All cables of a welding robot plug in at the rear of its base. This box joins the base to the plate that holds the sockets, and gives the cables room to bend. Measure from the base's vertical joint face, the robot's centre plane and the floor.

- Base: cable tunnel 104 wide, from 70 to 146 high; four M6 threads on 126 x 80, centred 100 high.
- Socket plate: 3 mm thick, parallel to the joint face and 90 behind it, with holes for M5 on 180 x 128, centred 86 high. Sockets, a battery holder and a small board stand up to 18 mm inside it.
- Two 26 mm cable bundles pass from the sockets into the tunnel.

Stay within 220 mm of width and below 190 mm, where the robot turns overhead. The load is only a tug on a plug. Expect grinding dust and spatter. Quantity: 400 a year.

A deep, open box with screw posts inside is a simple sand casting: it is moulded rim down over one core. Aluminium is enough, because the only load is a pulled plug.

The outline is 200 x 148 mm, which gives the plate's corner screws 10 mm to the edge and keeps the box 12 mm off the floor. The walls are 5 mm and taper away from the rim, so the pattern draws. A post in each corner gives the M5 threads 11 mm of depth.

The back is about 10 mm thick, spot-faced to 8 mm under the four M6 screws. A 100 x 72 mm window in it stays inside the tunnel's mouth, so a cable pushed in from the socket plate meets no step.

Rim and back are milled flat, since both are sealing faces.

The part in FreeCAD (millimetres):

```python
"""Connector box. x points to the rear and counts from the robot's waist axis, so the base's joint face lies at x = 228; y counts from the centre plane and z from the floor."""

import math
import FreeCAD as App
import Part
from FreeCAD import Vector

STOCK = 3
DRAFT = 1.2
PITCH = {3: 0.5, 4: 0.7, 5: 0.8, 6: 1, 8: 1.25, 10: 1.5, 12: 1.75, 16: 2}
CLEAR = {3: 3.4, 4: 4.5, 5: 5.5, 6: 6.6, 8: 9, 10: 11, 12: 13.5, 16: 18}
CORE = {3: 2.5, 4: 3.3, 5: 4.2, 6: 5, 8: 6.8, 10: 8.5, 12: 10.2, 16: 14}
NECK_END = 228
NECK_HEIGHT = 160
BOX_END = 318
BOX_WIDTH = 200
BOX_BOTTOM = 12
BOX_WALL = 5
BOX_FLOOR = 8
X = Vector(1, 0, 0)


def grid(x, z, width, height):
    return [Vector(x, a * width / 2, z + b * height / 2) for a in (-1, 1) for b in (-1, 1)]


def lifted(places, by):
    return [place + X * by for place in places]


def outline(x, y0, y1, z0, z1, radius=0):
    """A rectangular wire across the x axis, with rounded corners if there is a radius."""
    if not radius:
        return Part.makePolygon([Vector(x, y0, z0), Vector(x, y1, z0), Vector(x, y1, z1),
                                 Vector(x, y0, z1), Vector(x, y0, z0)])
    arcs = []
    for y, z, start in ((y0 + radius, z0 + radius, 180), (y1 - radius, z0 + radius, 270),
                        (y1 - radius, z1 - radius, 0), (y0 + radius, z1 - radius, 90)):
        angles = [math.radians(start + turn) for turn in (0, 45, 90)]
        arcs.append([Vector(x, y + radius * math.cos(a), z + radius * math.sin(a)) for a in angles])
    edges = []
    for arc, following in zip(arcs, arcs[1:] + arcs[:1]):
        edges.append(Part.Arc(*arc).toShape())
        edges.append(Part.LineSegment(arc[2], following[0]).toShape())
    return Part.Wire(edges)


def drafted(parting, x0, x1, y0, y1, z0, z1, radius=0, draft=DRAFT):
    """A block from x0 to x1 that has its full size at the parting plane and narrows away from it."""
    ends = []
    for x in (x0, x1):
        by = abs(x - parting) * math.tan(math.radians(draft))
        ends.append(outline(x, y0 + by, y1 - by, z0 + by, z1 - by, radius - by if radius else 0))
    return Part.makeLoft(ends, True, True)


def hollow(places, diameter, depth, axis=-X):
    return [Part.makeCylinder(diameter / 2, depth, place, axis) for place in places]


def tap(places, m, depth):
    return hollow(places, m, depth) + hollow(places, CORE[m], depth + 2 * PITCH[m])


BOX_HOLES = grid(NECK_END, 100, 126, 80)
BOX_MIDDLE = (BOX_BOTTOM + NECK_HEIGHT) / 2
PLATE_HOLES = grid(BOX_END, BOX_MIDDLE, BOX_WIDTH - 20, NECK_HEIGHT - BOX_BOTTOM - 20)
BOX_RIM = BOX_END + STOCK


def connector_box_body():
    return drafted(BOX_RIM, NECK_END, BOX_END, -BOX_WIDTH / 2, BOX_WIDTH / 2, BOX_BOTTOM, NECK_HEIGHT, 10)


def connector_box_room():
    floor = NECK_END + BOX_FLOOR + 2
    # the posts fill the corners, so these stay sharp
    room = drafted(BOX_RIM, floor, BOX_RIM, -BOX_WIDTH / 2 + BOX_WALL, BOX_WIDTH / 2 - BOX_WALL,
                   BOX_BOTTOM + BOX_WALL, NECK_HEIGHT - BOX_WALL, draft=1.5)
    room = room.makeFillet(3, [e for e in room.Edges if abs(e.CenterOfMass.x - floor) < 0.01])
    posts = []
    for hole in PLATE_HOLES:  # a post in each corner
        y = hole.y + math.copysign(4, hole.y)
        z = hole.z + math.copysign(4, hole.z - BOX_MIDDLE)
        posts.append(drafted(NECK_END, NECK_END, BOX_RIM, y - 10, y + 10, z - 10, z + 10, 6, draft=1))
    return room.cut(posts)


def make_connector_box():
    box = connector_box_body().cut(connector_box_room())
    # connector plate
    cuts = tap(PLATE_HOLES, 5, 11)
    # screw seats
    cuts += hollow(lifted(BOX_HOLES, BOX_FLOOR + 3), 14, 3)
    # cable window
    window = Part.Face(outline(NECK_END, -50, 50, 108 - 36, 108 + 36, 11))
    cuts.append(window.extrude(X * (BOX_FLOOR + 3)))
    # screws
    cuts += hollow(BOX_HOLES, CLEAR[6], BOX_FLOOR, X)
    return box.cut(cuts).removeSplitter()


result = make_connector_box()
Part.show(result)
```
